Under each side of a foam-insulated freezer, a front and a rear castor stand 660 mm apart, and this part lies on the thin floor sheet inside the foam to spread their load. Measured from the front castor's centre, M8 bolts pass at ±30 mm across and ±40 mm along, and again round the rear castor, each set into a threaded plate 80 mm wide and 100 mm long that lies on top of this part. The floor's upturned edge stands 51.9 mm outboard, a hinge bar 50 mm ahead, the rear flange 728.6 mm behind, and the cold liner 60 mm above; loaded, the freezer weighs 728 kg, and on uneven ground one castor may take half of that, about 3.6 kN. Yearly need: 3,000.

Foam of this kind crushes at roughly 0.2 MPa, and a castor plate alone would press on it with 3600 / (80 x 100) = 0.45 MPa. A channel joining both castors spreads the load: over its 92 x 760 mm base, 3.6 kN averages 0.051 MPa. The pressure peaks near the loaded castor, so this remains to be tested.

It is laser-cut and bent from 2 mm galvanised steel, which needs no paint inside the foam. The 30 mm upstands stiffen it against bending between the castors and still leave 30 mm of foam below the cold liner.

Outside it is 92 mm wide. With 2 mm walls and 2 mm inside radii, 84 mm of flat base remains, so the 80 mm plates sit flat and clear of the bends. The length runs 50 mm past each castor's centre, which supports the plates fully and just meets the hinge bar in front. Eight 9 mm holes pass the M8 bolts.

The model, in CadQuery:

```python
"""Floor channel."""

import cadquery as cq

CASTOR_HOLES = (80, 60)
PAD_L = 100
CHANNEL_W, CHANNEL_H, CHANNEL_T = 92, 30, 2
WHEELBASE = 660

length = WHEELBASE + PAD_L
middle = (0, WHEELBASE / 2, 0)

inside = (
    cq.Workplane("XY", origin=middle)
    .workplane(offset=CHANNEL_T)
    .box(CHANNEL_W - 2 * CHANNEL_T, length, CHANNEL_H, centered=(True, True, False))
    .edges("|Y and <Z")
    .fillet(CHANNEL_T)
)

y, x = CASTOR_HOLES[0] / 2, CASTOR_HOLES[1] / 2
places = [(i, j + end) for end in (0, WHEELBASE) for i in (-x, x) for j in (-y, y)]

result = (
    cq.Workplane("XY", origin=middle)
    .box(CHANNEL_W, length, CHANNEL_H, centered=(True, True, False))
    .edges("|Y and <Z")
    .fillet(2 * CHANNEL_T)
    .cut(inside)
    .copyWorkplane(cq.Workplane("XY", origin=(0, 0, CHANNEL_T)))
    .pushPoints(places)
    .hole(9)
)
```
